This part is the last stop for a robot's forearm on its way up. It stands out sideways from the aluminium forearm and runs against the round eye of a link if the controller fails.

The datum is the machined face on the forearm. Behind it is a bore of 45 mm, 81 mm deep, in A356 with a yield of about 165 MPa. In front, the link's eye occupies 83 to 139 mm from the face. A polyurethane sleeve, 42 mm outside, 34 mm bore and 50 mm long, must take the blow and sit from 70 to 120 mm.

The drive's peak torque of 12,000 N m acts at 0.40 m from the elbow, which makes 30 kN across the part. It happens rarely, and the part may be renewed afterwards. We build 300 robots a year, with one each.

The sleeve and the eye overlap from 83 to 120 mm, so the 30 kN acts about 101 mm from the face. That bends the peg with roughly 3,000 N m. At the 45 mm root this is 340 MPa, which quenched and tempered 42CrMo4 bears. The peg is turned in two chuckings, one of which also taps its outer end, and a flat is then milled along the shank.

The shank is 80 mm long and 0.06 mm over the bore, for a press fit. Over that length the aluminium sees about 97 MPa at the mouth. A 40 mm shank would bring it to about 320 MPa, well past yield.

In front of the face a 50 mm collar runs out to 70 mm. It stops the peg against the forearm and gives the sleeve a shoulder. The last 50 mm are 34.8 mm thick, so the 34 mm sleeve is stretched on and stays. Bending there is about 230 MPa.

To be renewed, the peg has to be drawn out of a blind bore, where the press fit grips with about 60 kN, and a plain end would give a puller no hold. So the outer end has an M16 thread, 24 mm deep. The puller's screw sees about 380 MPa, which class 8.8 bears; an M12 would see about 710 MPa, past its yield. The hole ends well short of the collar, so the bending there stays as it is.

Without a vent, the shank would squeeze 81 mm of trapped air into the last 1 mm, to about 80 bar. A flat along its whole 80 mm leaves a gap of 0.5 mm to the bore and lets the air out. The peg is pressed in with the flat a quarter turn round from the blow, where it costs next to no strength.

The part in build123d (millimetres):

```python
"""Forearm peg."""

import math
from build123d import *

LEAD_IN = 0.5
CUP_PRESS = 0.06
PEG_SHANK = 34
PEG_LONG = 50
FOREARM_PEG_D = 45
PEG_END = 70 + PEG_LONG
PULLER_D, PULLER_DEPTH, PULLER_CORE, PULLER_DRILL_DEPTH = 16, 24, 14, 30  # M16 in the outer end, and the drill that goes before the tap
PEG_VENT = 0.5  # gap between the shank's flat and the bore
FOREARM_PEG = (-80, [(FOREARM_PEG_D + CUP_PRESS, 0), (50, 70), (PEG_SHANK + 0.8, PEG_END)],
               [(0, PEG_END - PULLER_DRILL_DEPTH), (PULLER_CORE, PEG_END - PULLER_DEPTH), (PULLER_D, PEG_END)])


def outline(corners):
    """A polygon through (x, y) or (x, y, corner radius)."""
    points = [c[:2] for c in corners]
    clockwise = sum(a[0] * b[1] - a[1] * b[0] for a, b in zip(points, points[1:] + points[:1])) < 0
    with BuildSketch() as shape:
        Polygon(*(points[::-1] if clockwise else points), align=None)
        for x, y, *radius in corners:
            if any(radius):
                fillet(shape.vertices().sort_by_distance((x, y))[0], radius[0])
    return shape.sketch


def stepped(start, steps, inside=False, lead=LEAD_IN):
    """The (radius, z) line of the steps (diameter, end), with a lead-in on every edge that stands out, but for screw holes."""
    way, points = -1 if inside else 1, []
    for k, (d, end) in enumerate(steps):
        r = d / 2
        for z, along, other in ((start, 1, k - 1), (end, -1, k + 1)):
            drop = way * (r - steps[other][0] / 2) if 0 <= other < len(steps) else math.inf
            points += [(r - way * lead, z), (r, z + along * lead)][::along] if d > 14 * inside and drop > 2 * lead else [(r, z)]
        start = end
    return points


def turned(start, outside, inside):
    """Half section of a round piece about Z."""
    bore = [p for p in stepped(start, inside or [(0, outside[-1][1])], inside=True)]
    return Plane.XZ * outline(stepped(start, outside) + bore[::-1])


steps = FOREARM_PEG

with BuildPart() as piece:
    revolve(turned(*steps), Axis.Z)
    # The flat lets the air out of the blind bore; it is set a quarter turn round from the blow
    with Locations((PEG_VENT - FOREARM_PEG_D / 2, 0, 0)):
        Box(5, FOREARM_PEG_D, 1 - steps[0], align=(Align.MAX, Align.CENTER, Align.MAX), mode=Mode.SUBTRACT)

result = piece.part
```
